- Carries the hook, servo and door switches of a cargo drone's rear door latch.
- Datum: hook pivot, on the box wall's inner face; x right and y up, seen from inside.
- Wall: 1.5 mm sheet, M4 × 6 screws from outside at (−24, 36), (24, 36) and (24, 0).
- Hook: 5 mm thick, on a shoulder screw 6 mm across and 6 mm long, M5 thread, head 4.5 mm high. It turns 60°; apart from one spoke and its 9 mm radius hub, it stays outside 41 mm radius. Shut, the spoke points left, 7° below level; opening swings it up. It reaches 9 mm above its centre line, and below it 9 mm at the pivot, narrowing to 7.4 mm at 33 mm out, from where a 5 mm fillet widens it into the rim.
- Servo: shaft on the pivot's axis, case 20 × 40 mm centred at (0, 10), M3 ear screws at (±5, −14) and (±5, 34). Its horn's near face is 15 mm closer to the wall than the ears.
- Two switches: M2 at x ±15 and ±24.5, y −21.
- Guard posts: M4 at (0, −22.5) and (0, 43).
- Pivot load 735 N downward; servo peak 6 N m.
- 60 a year.

Hook and servo must share one axis, so one piece locates both. It is milled from a 6061-T6 block in two set-ups, which costs no tooling at 60 a year.

The base is 64 × 76 mm and 6 mm thick. That gives the wall screws 4.5 mm of thread and spreads the hook's 735 N over the thin sheet. A 10 mm boss stands 0.7 mm above it, so the hook rubs on the boss and not across the plate.

Two posts, 17 mm wide, take the servo's ears. Their height follows from the stack on the pivot: boss 6.7, shoulder 6 and screw head 4.5 reach 17.2 mm. The horn must clear that, and its face is 15 mm below the ears, so the posts end at 32.5 mm and leave 0.3 mm. Both posts stand inside the hook's 41 mm radius. Its spoke swings between them on the left, 0.8 mm clear of the lower post when shut and 3.2 mm clear of the upper one when open.

The guard's posts stand on pads level with the boss.

The model, in FreeCAD:

```python
"""Latch bracket. Lies on the rear wall: y up, z away from the wall."""

import math

import FreeCAD as App
import Part
from FreeCAD import Vector

PITCH = {2: 0.4, 3: 0.5, 4: 0.7, 5: 0.8, 6: 1.0, 7: 0.75, 8: 1.25, 16: 1.0}
BRACKET_T, BRACKET_BOSS, BRACKET_POST = 6, 6.7, 32.5
BRACKET_W, BRACKET_Y = 64, (-27, 49)
BRACKET_SCREWS = [(-24, 36), (24, 36), (24, 0)]
SERVO, SERVO_AXIS, SERVO_HOLES = (20, 40, 38), 10, (10, 48)  # standard servo: case, shaft off centre, hole pattern
SERVO_SCREWS = [(x * SERVO_HOLES[0] / 2, SERVO_AXIS + y * SERVO_HOLES[1] / 2) for x in (-1, 1) for y in (-1, 1)]
SWITCH_SCREWS = [(15, -21), (24.5, -21)]
GUARD_POSTS = [(0, -22.5), (0, 43)]


def level(points, z):
    return [Vector(x, y, z) for x, y in points]


def block(xs, ys, zs, r):
    """A box between the given limits, its upright edges rounded by r."""
    box = Part.makeBox(xs[1] - xs[0], ys[1] - ys[0], zs[1] - zs[0], Vector(xs[0], ys[0], zs[0]))
    return box.makeFillet(r, [e for e in box.Edges if abs(e.Curve.Direction.z) > 0.9])


def span(width, middle=0):
    return middle - width / 2, middle + width / 2


def holes(d, depth, points, point=False):
    """Holes from the points; a blind one ends in the 140 degree point of its drill."""
    tools = [Part.makeCylinder(d / 2, depth, p - Vector(0, 0, depth)) for p in points]
    if point:
        tip = d / 2 * math.tan(math.radians(20))
        tools += [Part.makeCone(0, d / 2, tip, p - Vector(0, 0, depth + tip)) for p in points]
    return tools


def tapped(m, depth, points):
    """Blind threads, drilled three pitches deeper."""
    return holes(m - PITCH[m], depth + 3 * PITCH[m], points, point=True) + holes(m, depth, points)


def handed(points, hand):
    return [(hand * x, y) for x, y in points]


SERVO_SEATS = [sorted((SERVO_AXIS + way * (SERVO[1] / 2 + 0.3), SERVO_AXIS + way * (SERVO[1] / 2 + 8))) for way in (-1, 1)]  # the posts under a servo's ears

bracket = block(span(BRACKET_W), BRACKET_Y, (0, BRACKET_T), 4)
solids = [Part.makeCylinder(5, BRACKET_BOSS)]
for seat, end in zip(SERVO_SEATS, BRACKET_Y):
    solids.append(block(span(17), (min(end, *seat), max(end, *seat)), (BRACKET_T, BRACKET_BOSS), 2))
    solids.append(block(span(17), seat, (BRACKET_BOSS, BRACKET_POST), 2))
bracket = bracket.multiFuse(solids).removeSplitter()

cuts = holes(5, BRACKET_BOSS, [Vector(0, 0, BRACKET_BOSS)])
cuts += holes(4, BRACKET_BOSS, level(BRACKET_SCREWS + GUARD_POSTS, BRACKET_BOSS))
cuts += holes(2, BRACKET_T, level(SWITCH_SCREWS + handed(SWITCH_SCREWS, -1), BRACKET_T))
cuts += tapped(3, 8, level(SERVO_SCREWS, BRACKET_POST))
for tool in cuts:
    bracket = bracket.cut(tool)

result = bracket.removeSplitter()
Part.show(result)
```
